- Right-hand side of a tapered, glued sound box, seen by the player at the front end.
- Datum: the sharp front outer corner at the lower rim. y runs rearward along the box's centreline, z up. The outer face leans 3.25° inward towards the rear.
- Plates are glued on at z = 0 and z = 28. Their outline is 185 mm long with R8 corners.
- End walls fill y = 0 to 8 and 177 to 185; their ends stop 7.5 mm inside the outer face.
- A block fills y = 147 to 169, z = 4 to 28, and stops 5 mm inside the outer face. It pulls upward with up to about 250 N for good.
- The ball of the thumb rests 32 mm along the wall. The plate above is hollowed there, 3.7 mm deep and 49 long at its underside, leaning 30° from upright.
- Indoor humidity, damp hands.
- 20,000 a year.

Three neighbours cut into this wall, and the thickness has to survive them all. At 9 mm, 5 mm remains behind the block and 5.3 mm at the deepest point of the thumb hollow, which runs out about 7 mm below the upper rim.

The end walls sit in rebates 1.5 mm deep, whose shoulders locate them while the glue cures. The block sits in a housing 4 mm deep, with 0.2 mm of play at each flank; its ends are glued to the housing floors. Rebates and housing run the full height, so a router cutter passes straight through and leaves no corners to square.

The wall is mahogany, sawn and then routed on both faces: joints on the inside, round corners and hollow on the outside. Lacquer covers the outer face.

The model, in FreeCAD:

```python
"""Right wall. The origin is the brief's datum, but y runs along the outer face, 3.25° off the box's centreline."""

import FreeCAD as App
import Part
from FreeCAD import Vector
from math import atan, cos, degrees, radians, sin, tan

LENGTH, FRONT_W, REAR_W, HEIGHT = 185, 135, 114, 35
CORNER_R, EDGE_R = 8, 3
SCALLOP_Y, SCALLOP_R, SCALLOP_IN, SCALLOP_LEAN = 32, 85, 6, 30  # hand rests: middle, radius, depth at the top, lean from upright
TOP_T, BACK_T = 4, 3  # soundboard and back
SIDE_T, END_T, REBATE = 9, 8, 1.5  # the end walls sit in rebates of the side walls
BLOCK_W = 22
HOUSING, WOOD_FIT = 4, 0.2  # its ends are glued to the floors of housings in the side walls; play at each flank
TAPER = atan((FRONT_W - REAR_W) / 2 / LENGTH)
WALL_H = HEIGHT - TOP_T - BACK_T
RIGHT_SIDE = App.Placement(Vector(FRONT_W / 2, 0, BACK_T), App.Rotation(Vector(0, 0, 1), degrees(TAPER)))
BAR_Y = 152.5
SCREW_Y = BAR_Y + 5.5


def along_side(y, inset=0):
    """How far along the wall a line that lies inset from its outer face reaches y, which counts along the box's centreline."""
    return (y + inset * sin(TAPER)) / cos(TAPER)


SHOULDERS = along_side(END_T, SIDE_T), along_side(LENGTH - END_T, SIDE_T - REBATE)
HOUSING_SIDES = along_side(SCREW_Y - BLOCK_W / 2 - WOOD_FIT, SIDE_T - HOUSING), along_side(SCREW_Y + BLOCK_W / 2 + WOOD_FIT, SIDE_T)

high = HEIGHT - BACK_T
scallop = Part.makeCone(
    SCALLOP_R - high * tan(radians(SCALLOP_LEAN)),
    SCALLOP_R,
    high,
    Vector(SCALLOP_R - SCALLOP_IN, SCALLOP_Y, 0),
)
outline = Part.makePolygon([
    Vector(-FRONT_W / 2, 0, 0),
    Vector(FRONT_W / 2, 0, 0),
    Vector(REAR_W / 2, LENGTH, 0),
    Vector(-REAR_W / 2, LENGTH, 0),
    Vector(-FRONT_W / 2, 0, 0),
])
wall = Part.Face(outline).extrude(Vector(0, 0, HEIGHT))
wall = wall.makeFillet(CORNER_R, [edge for edge in wall.Edges if edge.BoundBox.ZLength > 1])
wall = wall.transformed(RIGHT_SIDE.inverse().toMatrix())
wall = wall.cut(scallop).removeSplitter()

# Round the scallop where it runs out through the side, not along the top
rims = [
    edge
    for face in wall.Faces
    if isinstance(face.Surface, Part.Cone)
    for edge in face.Edges
    if edge.BoundBox.ZMin < high - 1
]
wall = wall.makeFillet(EDGE_R, rims)

wall = wall.common(Part.makeBox(2 * SIDE_T, 3 * LENGTH, WALL_H, Vector(-SIDE_T, -1.5 * LENGTH, 0)))
for y in (SHOULDERS[0] - 2 * END_T, SHOULDERS[1]):
    wall = wall.cut(Part.makeBox(SIDE_T, 2 * END_T, WALL_H, Vector(REBATE - 2 * SIDE_T, y, 0)))
wall = wall.cut(
    Part.makeBox(
        SIDE_T,
        HOUSING_SIDES[1] - HOUSING_SIDES[0],
        WALL_H,
        Vector(HOUSING - 2 * SIDE_T, HOUSING_SIDES[0], 0),
    )
)

result = wall.removeSplitter()
Part.show(result)
```
